One of two arms that hold a trailer jack's wheel beside its leg. Origin: the leg's axis at axle height; x points to the wheel, y sideways.
- Leg: steel tube, 43 mm outside, to which the arm is fixed for good.
- Axle: M12 bolt at x = 168 mm. It clamps the arm against a spacer sleeve, 20 mm across, whose end face is at y = 41.5 mm.
- Tyre: 260 mm across and 85 mm wide, centred on y = 0. It must not rub.
- For towing, the arm's top edge moves up 6 mm into a notch in a 48 mm tube round the leg. The notch runs from x = 2 to 18 mm.
- Load: 1,103 N upward at the axle without yielding.
- One part number for left and right: 100,000 a year, outdoors.

Left and right can share a part if it is symmetric about its middle height, so the arm is a flat strip on edge, 50 mm deep, bent only as seen from above.

It touches the leg 60 degrees round from the wheel's direction, where it lies inside the notch with room for weld beads. It leaves at 37 degrees, runs parallel to the tyre with its inner face at y = 52.5 mm, then steps in at 25 degrees to the sleeve. The inside radii are 70 and 14 mm.

The load acts 77 mm to the side of the line in which the arm leaves the leg, so the root is twisted by 85 N m. At 6 mm thick that gives about 265 MPa equivalent; at 5 mm it would be about 377, above S355's yield.

A progressive die pierces the 13 mm axle hole, crops the rounded end and bends the arm. Zinc follows after welding.

CAD program (FreeCAD, mm):

```python
"""Fork arm, drawn on the side of negative y. Symmetric about its middle height, so one piece serves both sides."""

from math import cos, radians, sin, tan
import FreeCAD as App
import Part
from FreeCAD import Vector

HUB_L = 76.5
BUSH_FLANGE = 2.5
SIDE_PLAY = 1.5
AXLE_X = 168
AXLE_HOLE = 13
ARM_T, ARM_H = 6, 50
FORK_GAP, BOW_GAP = HUB_L + 2 * BUSH_FLANGE + SIDE_PLAY, 105  # between the arms at the hub, and beside the tyre
ROOT_AT, SPLAY, BOW_R = 60, 37, 70  # degrees round the tube, degrees outward, inside radius
JOG_X, JOG, JOG_R = 114, 25, 14  # the step in toward the hub: place, degrees, inside radius
INNER_D = 43
HUB_Y, BOW_Y = (FORK_GAP + ARM_T) / 2, (BOW_GAP + ARM_T) / 2
ROOT_X = INNER_D / 2 * cos(radians(ROOT_AT)) - ARM_T / 2 * sin(radians(SPLAY))
ROOT_Y = INNER_D / 2 * sin(radians(ROOT_AT)) + ARM_T / 2 * cos(radians(SPLAY))
ARM_LINE = [(ROOT_X, -ROOT_Y), (ROOT_X + (BOW_Y - ROOT_Y) / tan(radians(SPLAY)), -BOW_Y), (JOG_X, -BOW_Y),
            (JOG_X + (BOW_Y - HUB_Y) / tan(radians(JOG)), -HUB_Y), (AXLE_X + ARM_H / 2, -HUB_Y)]
# from each point of the line to the sheet's inner face, per mm of offset
MITRES = [(sin(radians(SPLAY)), cos(radians(SPLAY))), (tan(radians(SPLAY / 2)), 1),
          (-tan(radians(JOG / 2)), 1), (-tan(radians(JOG / 2)), 1), (0, 1)]


def face_line(offset):
    """The arm line moved sideways, with sharp corners."""
    return [(x + offset * dx, y + offset * dy) for (x, y), (dx, dy) in zip(ARM_LINE, MITRES)]


inner, outer = face_line(ARM_T / 2), face_line(-ARM_T / 2)
corners = [Vector(x, y, -ARM_H / 2) for x, y in inner + outer[::-1]]
part = Part.Face(Part.makePolygon(corners + corners[:1])).extrude(Vector(0, 0, ARM_H))

# the bends
bends = list(zip(inner[1:4], (BOW_R, JOG_R, JOG_R + ARM_T)))
bends += list(zip(outer[1:4], (BOW_R + ARM_T, JOG_R + ARM_T, JOG_R)))
for (x, y), radius in bends:
    corner = Vector(x, y, 0)
    edge = min(part.Edges, key=lambda e: e.CenterOfMass.distanceToPoint(corner))
    part = part.makeFillet(radius, [edge])

# the side view: round end and axle hole
bottom, top = Vector(AXLE_X, 0, -ARM_H / 2), Vector(AXLE_X, 0, ARM_H / 2)
outline = Part.Wire([
    Part.LineSegment(Vector(0, 0, -ARM_H / 2), bottom).toShape(),
    Part.Arc(bottom, Vector(AXLE_X + ARM_H / 2, 0, 0), top).toShape(),
    Part.LineSegment(top, Vector(0, 0, ARM_H / 2)).toShape(),
    Part.LineSegment(Vector(0, 0, ARM_H / 2), Vector(0, 0, -ARM_H / 2)).toShape(),
])
side = Part.Face(outline).extrude(Vector(0, -BOW_GAP, 0))
axle_hole = Part.makeCylinder(AXLE_HOLE / 2, BOW_GAP, Vector(AXLE_X, 0, 0), Vector(0, -1, 0))

result = part.common(side).cut(axle_hole).removeSplitter()
Part.show(result)
```
